The bar of a ceiling lamp is a sawn steel tube, 20 x 14 mm outside with 1.5 mm corner radii and 1.2 mm walls. Its 17.6 x 11.6 mm bore has sharp corners and stays as the tube mill left it, free for 30 mm from the end. This part closes each end after the cables are drawn through: it must follow the tube's outline, look like polished metal, go in with one push and stay in when the lamp is handled in a dry room; 40,000 are needed a year.

The cap must grip a bore that nobody finishes, so a close-fitting plug would jam in one tube and fall out of the next. The plug is 11.2 x 17.2 mm, 0.2 mm clear on each side, and four small ribs do the gripping, one in the middle of each wall.

Each rib stands 0.3 mm into the tube wall at its root and tapers by 4°. It enters freely and is crushed only over the last 4 mm or so of the 7 mm plug.

Plating-grade ABS, moulded and chromed, gives the metal look at this volume. The plug is hollow, with walls of about 1.2 mm, near the 1.5 mm face plate, to limit sink marks in the chrome. The face repeats the tube's 20 x 14 mm outline and 1.5 mm corners, and leans in by 1° to leave the mould.

CAD program (CadQuery, mm):

```python
"""End cap. The plug clears the tube's raw bore; four tapered ribs, drawn as moulded, are crushed in it."""

import cadquery as cq

BAR_W = 20
BAR_H = 14
BAR_R = 1.5
CAP_T = 1.5
BAR_WALL = 1.2
PLUG_L, PLUG_WALL, PLUG_PLAY, MOULD_R = 7, 1.2, 0.4, 0.3
RIB_R, RIB_TAPER, RIB_CRUSH = 0.9, 4, 0.3


def rounded_rect(width, height, radius):
    return cq.Sketch().rect(width, height).vertices().fillet(radius)


h, w = (side - 2 * BAR_WALL - PLUG_PLAY for side in (BAR_H, BAR_W))
cap = cq.Workplane("XY").placeSketch(rounded_rect(BAR_H, BAR_W, BAR_R)).extrude(-CAP_T, taper=1)
plug = cq.Workplane("XY").placeSketch(rounded_rect(h, w, 2 * MOULD_R)).extrude(PLUG_L, taper=1)

pocket_h, pocket_w = h - 2 * PLUG_WALL, w - 2 * PLUG_WALL
pocket = (
    cq.Workplane("XY", origin=(0, 0, PLUG_L))
    .placeSketch(rounded_rect(pocket_h, pocket_w, 2 * MOULD_R))
    .extrude(-PLUG_L, taper=1)
)

# Round the edges of the pocket's floor
floor = cq.selectors.BoxSelector(
    (-pocket_h / 2, -pocket_w / 2, -0.1), (pocket_h / 2, pocket_w / 2, 0.1), boundingbox=True
)
cap = cap.union(plug).cut(pocket).edges(floor).fillet(MOULD_R)

x, y = (side / 2 - BAR_WALL + RIB_CRUSH - RIB_R for side in (BAR_H, BAR_W))
ribs = (
    cq.Workplane("XY")
    .pushPoints([(x, 0), (-x, 0), (0, y), (0, -y)])
    .circle(RIB_R)
    .extrude(PLUG_L, taper=RIB_TAPER)
)

result = cap.union(ribs)
```
